In our rice sheet machine, a sliding plate in the drive bay reaches through a window in a steel wall to work the knife. Your part keeps starch and wash water from getting past that window while the plate moves.

Datum: the window's centre, on the wall's dry face. The window is 50 mm wide and 34 mm high, with 1 mm corner radii. The plate's smooth plastic face runs parallel to the wall, 1.4 mm away, with 0.2 mm of play either way. It travels 12.2 mm up and down, once a cut, 800 cuts an hour. At every point of its travel that face reaches at least 5 mm beyond the window at the sides and top, and 4.3 mm below it.

Expect vinegar, steam and warm water. The part must stay on the wall. We need 1,200 a year, one per machine.

The gap stays within 0.2 mm of 1.4 mm and one face slides, so a soft ring fixed to the wall does the job. I choose closed-cell silicone foam with a smooth skin and an adhesive back: it takes up no water, and the plate slides on the skin.

The foam is 2 mm thick. Squeezed to 1.4 mm it is compressed by 30%, and at the widest gap, 1.6 mm, by 20%, so it still presses there.

The opening repeats the window, 50 x 34 mm. The band is 3 mm wide, which makes the outside 56 x 40 mm and leaves 1.3 mm of sliding face to spare below, the tightest side. Outer corners of 4 mm round inner ones of 1 mm keep the band equally wide.

A flat ring like this is cut from self-adhesive sheet in one stroke of a steel-rule die. Wear of the skin under the sliding plate is still to be tested.

CAD program (CadQuery, mm):

```python
"""Slider gasket. y points up and z away from the wall, whose dry face is z = 0; the window's centre lies at (0, 106.8, 0)."""

import cadquery as cq

YOKE_ROD = (223, 112)
CRANK_R = 7
OVERTRAVEL = 1.8  # the crank that drives the plate goes on by this much, against springs, once the knife has closed
SLIDER_STROKE = 2 * CRANK_R - OVERTRAVEL
PRONG_HALF = 24
GASKET_W = 3
GASKET_T = 2


def fork_window(grow=0):
    """The window in the wall, made larger by grow on every side, as a block as thick as the gasket."""
    x, low, high = PRONG_HALF + 1 + grow, YOKE_ROD[1] - 10 - SLIDER_STROKE - grow, YOKE_ROD[1] + 10 + OVERTRAVEL + grow
    return (
        cq.Workplane("XY", origin=(0, (low + high) / 2, 0))
        .rect(2 * x, high - low)
        .extrude(GASKET_T)
        .edges("|Z")
        .fillet(1 + grow)
    )


# self-adhesive silicone foam with closed cells and a smooth skin, on which the slider runs
gasket = fork_window(GASKET_W).cut(fork_window())

result = gasket
```
